Stiffener under the plate that carries the outer necks of an animated dragon.

- The plate is 10 mm steel and level. It reaches out sideways from a 40 mm square upright to a neck's bearing hub.
- From the upright's side face, the hub's centre lies 231 mm out on the left and 256 mm out on the right. The hub is 60 mm in diameter and passes through the plate.
- About 58 mm out, the plate narrows to some 120 mm.
- Load there: up to 290 N m, from the neck's weight and a visitor leaning on the head.
- Below the plate, a lever sweeps round the hub out to 113 mm from its centre. Its top is 30 mm under the plate.
- One shape should serve both sides. 40 a year, welded and painted with the frame.

At its waist the 10 mm plate carries 290 N m at about 145 MPa, so it is strong enough but springy, and a long neck magnifies every bit of spring. A rib on edge is the cheapest cure. With 6 mm plate, 22 mm deep at the waist, the section becomes more than four times as stiff, and the rib's lower edge sees some 160 MPa, which S235 bears.

The rib is 24 mm deep for its first 40 mm, where the moment is greatest. From there it tapers to 8 mm at the tip, as the moment falls toward the hub. The lever comes no nearer to the upright than 118 mm, on the left. The rib is 16 mm deep there, which leaves 14 mm over the lever.

The left side sets the length: the hub's wall begins 201 mm out, and a 190 mm rib stops short of it. The same rib fits the right side, where it merely ends earlier. It is a flat laser-cut piece with five straight edges.

CAD program (FreeCAD, mm):

```python
"""Root rib, drawn lying on its side: X runs out toward the hub from 1 mm off the upright's face, and the edge on y = 0 is welded under the plate."""

import FreeCAD as App
import Part
from FreeCAD import Vector

BRACKET = 6
ROOT_RIB = (190, 24)


def plate(thickness, outline):
    """A flat piece on z = 0."""
    points = [Vector(x, y, 0) for x, y in outline]
    face = Part.Face(Part.makePolygon([*points, points[0]]))
    return face.extrude(Vector(0, 0, thickness))


length, depth = ROOT_RIB

result = plate(BRACKET, [(0, 0), (0, -depth), (40, -depth), (length, -8), (length, 0)])
Part.show(result)
```
